- Back half of an 80 A, three-phase DIN-rail meter of 0.8 kg; it carries the power path. 50,000 a year.
- Datum: rail's middle; z forward from the meter's back.
- Rail 35 x 1 mm, front face at z 4.5.
- Below it, a latch slider 15.6 wide (19.6 over its wings) and 4 thick, 3 mm travel, 15 N spring.
- Eight terminals, 11 wide, y -35 to -21, z 19 to 33, at x ±9.75, ±25.25, ±40.75, ±56.25. Clamp torque 2.5 N m; 25 mm2 wires enter from below at z 24. Bars 8 x 3 run upward beneath six of them; a link 3 thick joins the two at x 40.75 and 56.25, which are both neutral.
- Three relays 30 x 38 x 16.5 from y 2.5, at x -46.5, -15.5, 19.5.
- Three current transformers 22 across and 11 long round the bars at x -40.75, -9.75, 25.25, middle at y -12.7.
- Insulating sheet 0.5 thick, underside z 33.2, y -25 to 38.
- Board underside z 36.4; screws at x ±65.2, y -12.5 and 25; a tab 10 wide at x -42.1 reaches y 42 under the alarm terminal block.
- Case: 144 x 88, screws at ±65.2, ±36.2; 3 mm guide pins at ±40.75, -38.7.
- 5.5 mm air between phases; no finger contact; no earth.

The base must insulate, stay stiff beside warm terminals and resist fire, so it is injection moulded in PC V0 with 2.6 mm walls.

- **Rail:** three hooks reach 2 mm behind the upper lip. Windows in the floor let core pins form them without slides. Four lips guide the slider, and a post holds its spring.
- **Terminals:** ribs hold each block at its corners. 2.5 N m over about 12.7 mm is 200 N a corner; on 12 x 1.3 mm that is 13 MPa.
- **Phases:** blocks stand only 4.5 mm apart, so 1.6 mm partitions lengthen the air path to 7.0 mm.
- **Wires:** a 10.2 mm mouth takes the insulation and narrows to an 8 mm throat, which puts the brass 8.8 mm deep. One slide forms all eight entries.
- **Screws:** bosses stand on towers cored from the back, which avoids thick plastic and sink marks.
- **Joint:** a tongue 2.1 mm high enters the case by 1.2 mm.

The part in CadQuery (millimetres):

```python
"""Base."""

import cadquery as cq
from math import copysign, radians, tan

WIDTH = 144
HEIGHT = 88
WALL = 2.6
RIB = 1.6
EDGE = 0.8
PLAY = 0.2
DRAFT, RIB_DRAFT = 1, 0.5
SEAM = 37.4
JOINT = 39.5
REBATE = 1.2
FLOOR = 6.5
CORNER_X, CORNER_Y = 65.2, 36.2
CORNERS = [(i * CORNER_X, j * CORNER_Y) for i in (-1, 1) for j in (-1, 1)]
BOSS_D = 6.2
BOSS_H = 9
PILOT_D = 2.4
TOWER = (8.4, 12.4)
RAIL, RAIL_DEPTH, RAIL_SLOT, RAIL_MOUTH, MOUTH_L = 35.4, 4.5, 1.4, 37.5, 10
HOOK_X, HOOK_W, HOOK_REACH = (-46, 0, 46), 16, 2
SLIDER_W = 16
WING, WING_STOP, LIP_T, LIP_L, LIP_Y = 2, -38, 2.2, 4, (-32, -20.25)
SPRING_D = 3
SPRING_Y = -35
SIGNAL_ROWS = [(-42.1, 4, 1, 0), (21.6, 7, 2, 2)]
TERMINAL_PITCH, TERMINAL_W, TERMINAL_L, TERMINAL_H = 15.5, 11, 14, 14
SPREAD = 2  # each half of the row stands off the middle, so that a screwdriver passes the sealing pocket of the case's hinged terminal cover when that is open
TERMINAL_X = [(i - 3.5) * TERMINAL_PITCH + copysign(SPREAD, i - 3.5) for i in range(8)]
POLE_X = [x + TERMINAL_PITCH / 2 for x in TERMINAL_X[:6:2]]
LOAD_X = TERMINAL_X[1:6:2]
PARTITION_X = [(left + right) / 2 for left, right in zip(TERMINAL_X, TERMINAL_X[1:7])]
TERMINAL_Y, TERMINAL_Z, POLE_PLAY = -35, 19, 0.3
TERMINAL_END, TERMINAL_TOP = TERMINAL_Y + TERMINAL_L, TERMINAL_Z + TERMINAL_H
BORE_D = 8
BORE_Z = 5
ENTRY_D, ENTRY_Z, FUNNEL_Y, COLLAR_D = 10.2, TERMINAL_Z + BORE_Z, (-41, -40), 12.8
LEDGE_Z, BAY_W, BAY_Y = 31, 123, -37
BAR_W = 8
BAR_T = 3
BAR_Z = TERMINAL_Z - BAR_T
LINK_Y = TERMINAL_Y + TERMINAL_L / 2
CT_D = 22
CT_L = 11
CT_Y = -12.7
RELAY = (30, 38, 16.5)
RELAY_Y = 2.5
RELAY_X = [x + SPREAD for x in POLE_X]
POWER_Z = 36.4
REST_X, REST_W, REST_Y = SIGNAL_ROWS[0][0], 10, (40.9, 42)  # under the alarm block a tab of the board lies on a ledge of the wall
POSTS = [(i * CORNER_X, y) for i in (-1, 1) for y in (-12.5, 25)]
SHEET_Y = (-25, 38)
SHEET_Z = TERMINAL_TOP + PLAY
GUIDES = [(TERMINAL_X[i], -38.7) for i in (1, 6)]
GUIDE_D = 3


def pad(size, start, end, at=((0, 0),), r=0, draft=0):
    """Rectangles (or circles, for one size) at the given places, extruded from one level to another; a negative draft widens them."""
    height = abs(end - start)
    if draft < 0:  # drawn at the wide end
        flare = height * tan(radians(-draft))
        start, end = end, start
        size = tuple(s + 2 * flare for s in size) if isinstance(size, tuple) else size + 2 * flare
        r = r + flare if r else 0
    outline = cq.Workplane(cq.Plane(origin=(0, 0, start), xDir=(1, 0, 0), normal=(0, 0, end - start)))
    if not isinstance(size, tuple):
        outline = outline.circle(size / 2)
    elif r:
        outline = outline.placeSketch(cq.Sketch().rect(*size).vertices().fillet(r))
    else:
        outline = outline.rect(*size)
    solid = outline.extrude(height, taper=abs(draft)).val()
    return cq.Workplane("XY").newObject([solid.translate(cq.Vector(x, y, 0)) for x, y in at])


def strip(width, ys, start, end, xs=(0,), **options):
    """Pads that run from one y to another."""
    return pad((width, abs(ys[1] - ys[0])), start, end, [(x, sum(ys) / 2) for x in xs], **options)


def row(middle, count, pitch):
    return [middle + (i - (count - 1) / 2) * pitch for i in range(count)]


def outward(places, dx, dy=0):
    return [(x + copysign(dx, x), y + copysign(dy, y)) for x, y in places]


def entry_bay():
    """The hollow in the base's underside round the collars of the wire entries."""
    depth = -HEIGHT / 2 - BAY_Y
    bay = (
        strip(BAY_W, (WALL, LEDGE_Z - WALL), 0, depth, draft=DRAFT)
        .cut(pad((SLIDER_W + 2 * (WING + WALL), 2 * FLOOR), 0, depth, draft=-DRAFT))
        .cut(pad(COLLAR_D, 0, depth, [(x, ENTRY_Z) for x in TERMINAL_X], draft=-DRAFT))
    )
    # the slivers beyond the outer collars stay solid
    hollow = max(bay.solids().vals(), key=lambda solid: solid.Volume())
    return cq.Workplane(obj=hollow).rotate((0, 0, 0), (1, 0, 0), 90).translate((0, -HEIGHT / 2, 0))


def wire_entry():
    """The mouth takes the insulation; the long throat passes the conductor and stops the finger of IEC 60529."""
    mouth, throat = ENTRY_D / 2, BORE_D / 2
    return (
        cq.Workplane("XY")
        .polyline([
            (0, -HEIGHT / 2),
            (mouth, -HEIGHT / 2),
            (mouth - 0.05, FUNNEL_Y[0]),
            (throat + 0.05, FUNNEL_Y[1]),
            (throat, TERMINAL_Y),
            (0, TERMINAL_Y),
        ])
        .close()
        .revolve(360, (0, 0, 0), (0, 1, 0))
    )


inside, bottom = (WIDTH - 2 * WALL, HEIGHT - 2 * WALL), 1
in_wall = HEIGHT / 2 - WALL + 0.4
rib = notch = dict(draft=-RIB_DRAFT)

base = (
    pad((WIDTH, HEIGHT), SEAM, 0, r=EDGE + 0.4, draft=DRAFT)
    .union(pad((WIDTH - 2 * REBATE, HEIGHT - 2 * REBATE), SEAM, JOINT, r=EDGE))  # tongue
    .cut(pad(inside, JOINT, WALL, r=1.2, draft=DRAFT))
    # the floor steps over the rail and the slider
    .union(pad((inside[0], RAIL_MOUTH + 2 * WALL), bottom, FLOOR, draft=DRAFT))
    .union(strip(SLIDER_W + 2 * (WING + WALL), (-in_wall, 0), bottom, FLOOR, draft=DRAFT))
)

# terminal pockets: a ledge with the wire entries, a notched rear wall, a rib under the bars, corner ribs and partitions
front, rear = TERMINAL_Y - POLE_PLAY, TERMINAL_END + POLE_PLAY
base = (
    base.union(strip(inside[0], (-in_wall, front), LEDGE_Z, bottom, **rib))
    .union(strip(inside[0], (rear, rear + 2), SHEET_Z, bottom, **rib))
    .cut(pad((BAR_W + 2 * POLE_PLAY, 6), BAR_Z, SHEET_Z, [(x, rear) for x in TERMINAL_X[:6]], **notch))
    .union(pad((2 * TERMINAL_X[-1] + BAR_W, RIB), BAR_Z, bottom, [(0, LINK_Y)], **rib))
)
flanks = sorted({u for x in TERMINAL_X for u in row(x, 2, TERMINAL_PITCH)})
for ys in ((front - 1, front + RIB), (rear - RIB, rear + 1)):
    base = base.union(strip(TERMINAL_PITCH - TERMINAL_W - 2 * POLE_PLAY, ys, LEDGE_Z, bottom, flanks, **rib))
base = (
    base.union(strip(RIB, (-in_wall, rear + 2), POWER_Z, bottom, PARTITION_X, **rib))
    # sockets for the case's guide pins
    .union(pad(BOSS_D, JOINT, LEDGE_Z, GUIDES, **rib))
    .cut(pad(GUIDE_D + PLAY, LEDGE_Z, JOINT, GUIDES, **notch))
    .cut(entry_bay())
)
for x in TERMINAL_X:
    base = base.cut(wire_entry().translate((x, 0, ENTRY_Z)))

# ribs under, before and beside the relays, behind the transformers and under the board's upper edge
beside = (RELAY[0] + RIB) / 2 + PLAY
beside_x = [RELAY_X[0] - beside, RELAY_X[1] + beside, RELAY_X[2] - beside, RELAY_X[2] + beside]
base = (
    base.union(strip(RIB, (RAIL / 2 + 2, in_wall), FLOOR, bottom, [u for x in RELAY_X for u in row(x, 2, 20)], **rib))
    .union(strip(5, (RELAY_Y - PLAY - RIB, RELAY_Y - PLAY), FLOOR + 3, FLOOR, POLE_X))
    .union(strip(RIB, (RELAY_Y + 2, RELAY_Y + 12), FLOOR + 3, FLOOR, beside_x))
    .union(pad((CT_D / 2, RIB), FLOOR + 3, FLOOR, [(x, CT_Y + (CT_L + RIB) / 2 + POLE_PLAY) for x in LOAD_X]))
    .union(strip(RIB, (SHEET_Y[1] + 1, in_wall), POWER_Z, bottom, row(RELAY_X[2], 2, RELAY[0] + 5), **rib))
    .union(strip(REST_W + 5, (in_wall, REST_Y[1] + RIB), SEAM, JOINT, [REST_X]))
    .cut(strip(REST_W + 2, (REST_Y[0], REST_Y[1] + PLAY), POWER_Z, JOINT, [REST_X], **notch))
    .union(pad((RIB, TOWER[1] - 1), SHEET_Z, POWER_Z - BOSS_H, POSTS, **rib))  # they carry the insulating sheet
)

# screw bosses stand on towers that are cored from the back
for places, top in ((CORNERS, JOINT), (POSTS, POWER_Z)):
    core = (TOWER[0] - 3, TOWER[1] - 3)
    base = (
        base.union(pad(TOWER, top - BOSS_H, bottom, outward(places, 1), r=1, **rib))
        .union(pad(BOSS_D, top, top - BOSS_H, places, **rib))
        .union(pad((3, RIB), top - 0.5, top - BOSS_H, outward(places, 3.8), **rib))
        .cut(pad(core, 0, top - BOSS_H - WALL, outward(places, 1), r=1, draft=RIB_DRAFT))
        .cut(pad(PILOT_D, top, top - BOSS_H, places))
    )

base = (
    # rail recess; the fixed hooks are moulded through windows
    base.cut(pad((WIDTH, RAIL), RAIL_DEPTH, 0, **notch))
    .cut(pad((2 * MOUTH_L, RAIL_MOUTH), RAIL_DEPTH, 0, [(-WIDTH / 2, 0), (WIDTH / 2, 0)], **notch))
    .union(strip(HOOK_W, (RAIL / 2 - HOOK_REACH, RAIL / 2 + 1), RAIL_DEPTH - RAIL_SLOT, 0, HOOK_X, draft=DRAFT))
    .cut(strip(HOOK_W, (RAIL / 2 - HOOK_REACH, RAIL / 2), RAIL_DEPTH, FLOOR, HOOK_X))
    # the slider's channel, its four lips and the spring's post
    .cut(strip(SLIDER_W, (-HEIGHT / 2, 0), RAIL_DEPTH, 0, **notch))
    .cut(strip(SLIDER_W + 2 * WING, (WING_STOP, 0), RAIL_DEPTH, 0, **notch))
    .union(pad((WING + 1, LIP_L), 0, LIP_T, [(x, y) for x in row(0, 2, SLIDER_W + WING + 1) for y in LIP_Y]))
    .cut(pad((WING, LIP_L), RAIL_DEPTH, BAR_Z, [(x, y) for x in row(0, 2, SLIDER_W + WING) for y in LIP_Y], **notch))
    .union(strip(SPRING_D - PLAY, (SPRING_Y - 3, SPRING_Y), RAIL_DEPTH, 2.2))
)

result = base
```
